A robot's connector panel stands high above its elbow, with a cable conduit on it. Two of these brackets, one at each side, hold it up: 1,200 a year.

Heights are from the arm plate's top, x from the elbow axis. The bracket lies against a deck whose side face is at y 33, flat from x 32 to 80, with M4 threads at x 48.5 and 72, height 7. Above, the panel's lip lies in the same plane, from height 153 to 171, with M4 nuts at x 26 and 82, height 160. A cable strap between the brackets takes one M4 at x 26, height 143. An earth wire runs down at x 72 and wants tying at heights 34 and 76.

The cover's inside is at y 39, screw heads included. In fast moves the conduit pulls sideways with about 7 N. Dry, indoors.

All fixing points lie in one plane, so a flat plate does the job without a bend, and the same piece fits either side. It is laser-cut from S235 and zinc plated.

Thickness is set by the gap to the cover. There are 6 mm from the deck's face; 3 of steel and a button head of 2.2 leave 0.8.

The deck's two screws sit only 7 above the arm plate, low for a bracket 169 tall. The bottom edge therefore stands on the plate over its full 48 mm, which keeps the bracket upright when the conduit pulls along the arm.

From the foot, x 32 to 80, it widens above height 64 to run from 18.5 to 89.5 at the top. This leaves 7.5 from each panel screw to the edge. A window of 22 × 60 is cut in the middle.

Two pairs of small slots, 3 × 4, take ties for the earth wire. Screw holes are 4.5.

The part in OpenSCAD (millimetres):

```openscad
// Harness bracket.

$fn = 96;

CLEAR_4 = 4.5;
SHEET = 2;
FITTING_THREAD = 11;
PLATE_Z = 186;
PLATE_T = 18;
PLATE_TOP = PLATE_Z + PLATE_T;
DECK_T = 32;
TOP_PANEL_Z = 375;
TOP_PANEL_LIP = 18;
TOP_PANEL_SCREW_X = [26, 82];
TOP_PANEL_SCREW_DROP = 11;
SIDE_T = 3;
SIDE_FOOT = [32, 80];
SIDE_SCREW_X = [48.5, 72];
SIDE_EDGE = 7.5;
SIDE_WAIST_Z = 268;
SIDE_WINDOW = [56, 318, 22, 60];
SEAL_T = 10;
BRIDGE_Z = TOP_PANEL_Z - FITTING_THREAD - SEAL_T;
BRIDGE_H = 14;
LEAD_TIE_X = 72;
LEAD_TIE_Z = [238, 280];
LEAD_TIE_SLOT = [3, 4];
SIDE_SCREW_Z = (PLATE_T + DECK_T) / 2;
SIDE_SCREWS = concat(
    [for (x = SIDE_SCREW_X) [x, PLATE_Z + SIDE_SCREW_Z]],
    [for (x = TOP_PANEL_SCREW_X) [x, TOP_PANEL_Z - TOP_PANEL_SCREW_DROP]]
);
BRIDGE_SCREW = [TOP_PANEL_SCREW_X[0], BRIDGE_Z - BRIDGE_H / 2];

CORNER_R = 3;
FOOT_R = 1;

module round_outer(r) {
    offset(r = r) offset(delta = -r) children();
}

module round_inner(r) {
    offset(r = -r) offset(delta = r) children();
}

module rounded_rectangle(size, r) {
    round_outer(r) square(size, center = true);
}

module side_blank() {
    rear = SIDE_FOOT[0];
    front = SIDE_FOOT[1];
    top_rear = TOP_PANEL_SCREW_X[0] - SIDE_EDGE;
    top_front = TOP_PANEL_SCREW_X[1] + SIDE_EDGE;
    top = TOP_PANEL_Z - SHEET - PLATE_TOP;
    waist = SIDE_WAIST_Z - PLATE_TOP;
    shoulder = top - TOP_PANEL_LIP;
    below = 10; // the foot runs on below the plate, then is cut square at y = 0

    round_outer(FOOT_R)
        difference() {
            round_outer(CORNER_R) round_inner(CORNER_R)
                polygon([
                    [rear, -below], [front, -below], [front, waist],
                    [top_front, shoulder], [top_front, top],
                    [top_rear, top], [top_rear, shoulder], [rear, waist]
                ]);
            translate([rear - 1, -below - 1])
                square([front - rear + 2, below + 1]);
        }
}

// x from the elbow, y up from the plate. It stands on its lower edge, which keeps it upright.
module harness_bracket_outline() {
    difference() {
        side_blank();

        translate([SIDE_WINDOW[0], SIDE_WINDOW[1] - PLATE_TOP])
            rounded_rectangle([SIDE_WINDOW[2], SIDE_WINDOW[3]], 6);

        for (p = concat(SIDE_SCREWS, [BRIDGE_SCREW]))
            translate([p[0], p[1] - PLATE_TOP])
                circle(d = CLEAR_4);

        for (z = LEAD_TIE_Z, side = [-1, 1])
            translate([LEAD_TIE_X + side * LEAD_TIE_SLOT[0], z - PLATE_TOP])
                rounded_rectangle(LEAD_TIE_SLOT, 0.5);
    }
}

linear_extrude(SIDE_T) harness_bracket_outline();
```
